- Base of a vacuum table that holds thin ceramic sheets flat while a 220 mm blade crosses them with 1,500 N.
- Datum: middle of the underside; millimetres.
- It carries a porous plate, sealed but for a field 200 square, so that no air gets round the cord through its edges: a foot 250 square and 6 thick, with 230 square above it. The foot's top is flush with the body's top, at z = 40. Corners R12.
- A 3 mm rubber cord on a 238 square seals under the foot.
- A clamping rim 330 square lies on top, with M4 screws at 0 and ±155 both ways, none in the middle.
- Below: a plate with M6 threads at (±146, ±50).
- Two 6 mm vacuum tubes come up at (±106, −179), for G1/8 elbows.
- Right side: two G1/8 gauge or spare ports.
- Front: a strip on M4 screws at x = ±40 and ±120, z = 34.
- 30 a year.

The body has to spread suction under the porous plate and still support it against the blade. It is milled from 6061 plate, 330 mm square and 40 mm thick.

A 250.4 mm recess takes the foot. Below it, channels 13 mm wide and 6 mm deep run between sixteen ribs, each 40 mm square. When the blade stands over one row of four, they offer about 6,400 mm², and 1,500 N makes 0.23 MPa.

The seal groove is 2.5 mm deep, which squeezes the 3 mm cord by 17 %.

The ports enter at z = 18. Their 8.8 mm bores run under the outer channel and meet it through 5.5 mm holes from above, leaving 5.6 mm of metal between bore and channel. The side ports are at y = ±66, clear of the M6 screws at ±50.

Those M6 screws are sunk 20 mm, so the rim covers them.

The part in build123d (millimetres):

```python
"""Vacuum body."""

from build123d import *

UP = (0, 0, 1)
DOWN = (0, 0, -1)
RIGHT = (1, 0, 0)
LEFT = (-1, 0, 0)
BACK = (0, 1, 0)
CUT = Mode.SUBTRACT
PITCH = {3: 0.5, 4: 0.7, 5: 0.8, 6: 1, 8: 1.25, 9.73: 0.907, 10: 1.5, 12: 1.75, 16: 2}  # ISO coarse; 9.73 is G1/8
G18 = 9.73
CLEARANCE = {3: 3.4, 4: 4.5, 5: 5.5, 6: 6.6, 8: 9, 10: 11, 12: 13.5}  # ISO 273 medium
COUNTERBORE = {3: 6.5, 4: 8.2, 5: 10.2, 6: 11, 8: 15, 10: 18}  # for ISO 4762 heads


def pm(value, about=0):
    """Two values, either side of about."""
    return about - value, about + value


def grid(us, vs):
    return [(u, v) for u in us for v in vs]


def row(pitch, count, about=0):
    return [about + pitch * (k - (count - 1) / 2) for k in range(count)]


def at_x(x, points):
    return [(x, y, z) for y, z in points]


def at_y(y, points):
    return [(x, y, z) for x, z in points]


def at_z(z, points):
    return [(x, y, z) for x, y in points]


def facing(point, way):
    """The place at point whose z runs along way."""
    return Plane(origin=point, x_dir=BACK if abs(way[0]) > 0.5 else RIGHT, z_dir=way).location


def across(axis, value):
    """The sketch plane square to an axis: x has (y, z), y has (x, z), z has (x, y)."""
    return {"x": Plane.YZ.offset(value), "y": Plane.XZ.offset(-value), "z": Plane.XY.offset(value)}[axis]


def pull(sketch, axis, span, mode):
    extrude(sketch.sketch, amount=abs(span[1] - span[0]), dir={"x": RIGHT, "y": BACK, "z": UP}[axis], mode=mode)


def rounded(axis, span, u, v, r, mode=Mode.ADD):
    """A rectangle with round corners, extruded over span along axis."""
    with BuildSketch(across(axis, min(span))) as sketch:
        with Locations((sum(u) / 2, sum(v) / 2)):
            RectangleRounded(abs(u[1] - u[0]), abs(v[1] - v[0]), r)
    pull(sketch, axis, span, mode)


def pegs(points, way, d, length, mode=Mode.ADD):
    with Locations(*[facing(p, way) for p in points]):
        Cylinder(d / 2, length, align=(Align.CENTER, Align.CENTER, Align.MIN), mode=mode)


def drilled(points, way, d, depth):
    pegs(points, way, d, depth, CUT)


def cleared(points, way, m, depth, sunk=0):
    """Clearance holes for screws of size m, counterbored by sunk."""
    drilled(points, way, CLEARANCE[m], depth)
    if sunk:
        drilled(points, way, COUNTERBORE[m], sunk)


def tapped(points, way, m, depth, blind=True):
    """Threads at their major diameter; under a blind one the tap drill runs three pitches on."""
    drilled(points, way, m, depth)
    if blind:
        drilled(points, way, round(m - PITCH[m] + 0.01, 1), depth + 3 * PITCH[m])


TABLE = 330
TABLE_T = 40
INSERT, INSERT_LAP, INSERT_T, INSERT_R = 230, 10, 6, 12
RIB, RIB_PITCH, CHANNEL_DEEP, SEAL, SEAL_R, SEAL_GROOVE = 40, 53, 6, 238, 12, (3.8, 2.5)  # a 3 mm cord under the insert's step, squeezed 17 %
TABLE_SCREWS = grid(pm(146), pm(50))
RIM_SCREWS = [p for p in grid(row(310 / 2, 3), row(310 / 2, 3)) if p != (0, 0)]
PORT_X = pm(2 * RIB_PITCH)
PORT_Z = 18
SIDE_PORT_Y = pm(66)  # on the right: a spare port, plugged, and a test point for a gauge
TABLE_STRIP_H = 12
TABLE_STRIP_SCREWS = grid(row(80, 4), [TABLE_T - TABLE_STRIP_H / 2])

floor = TABLE_T - INSERT_T
with BuildPart() as body:
    rounded("z", (0, TABLE_T), pm(TABLE / 2), pm(TABLE / 2), 3)
    rounded("z", (floor, TABLE_T), *[pm(INSERT / 2 + INSERT_LAP + 0.2)] * 2, INSERT_R, CUT)
    for side, mode in ((SEAL_GROOVE[0] / 2, CUT), (-SEAL_GROOVE[0] / 2, Mode.ADD)):
        rounded("z", (floor - SEAL_GROOVE[1], floor), *[pm(SEAL / 2 + side)] * 2, SEAL_R + side, mode)
    rounded("z", (floor - CHANNEL_DEEP, floor), *[pm(2.5 * RIB_PITCH - RIB / 2)] * 2, 6.5, CUT)
    for x, y in grid(row(RIB_PITCH, 4), row(RIB_PITCH, 4)):  # square ribs carry the insert
        rounded("z", (floor - CHANNEL_DEEP, floor), pm(RIB / 2, x), pm(RIB / 2, y), 3)
    tapped(at_y(-TABLE / 2, grid(PORT_X, [PORT_Z])), BACK, G18, 9)
    drilled(at_y(-TABLE / 2, grid(PORT_X, [PORT_Z])), BACK, 8.8, TABLE / 2 - 2 * RIB_PITCH + 5)
    tapped(at_x(TABLE / 2, grid(SIDE_PORT_Y, [PORT_Z])), LEFT, G18, 9)
    drilled(at_x(TABLE / 2, grid(SIDE_PORT_Y, [PORT_Z])), LEFT, 8.8, TABLE / 2 - 2 * RIB_PITCH + 5)
    drilled(at_z(floor - CHANNEL_DEEP, grid(PORT_X, [-2 * RIB_PITCH]) + grid(PORT_X[1:], SIDE_PORT_Y)), DOWN, 5.5, floor - CHANNEL_DEEP - PORT_Z)
    tapped(at_y(-TABLE / 2, TABLE_STRIP_SCREWS), BACK, 4, 8)
    cleared(at_z(TABLE_T, TABLE_SCREWS), DOWN, 6, TABLE_T, 20)
    tapped(at_z(TABLE_T, RIM_SCREWS), DOWN, 4, 10)

result = body.part
```
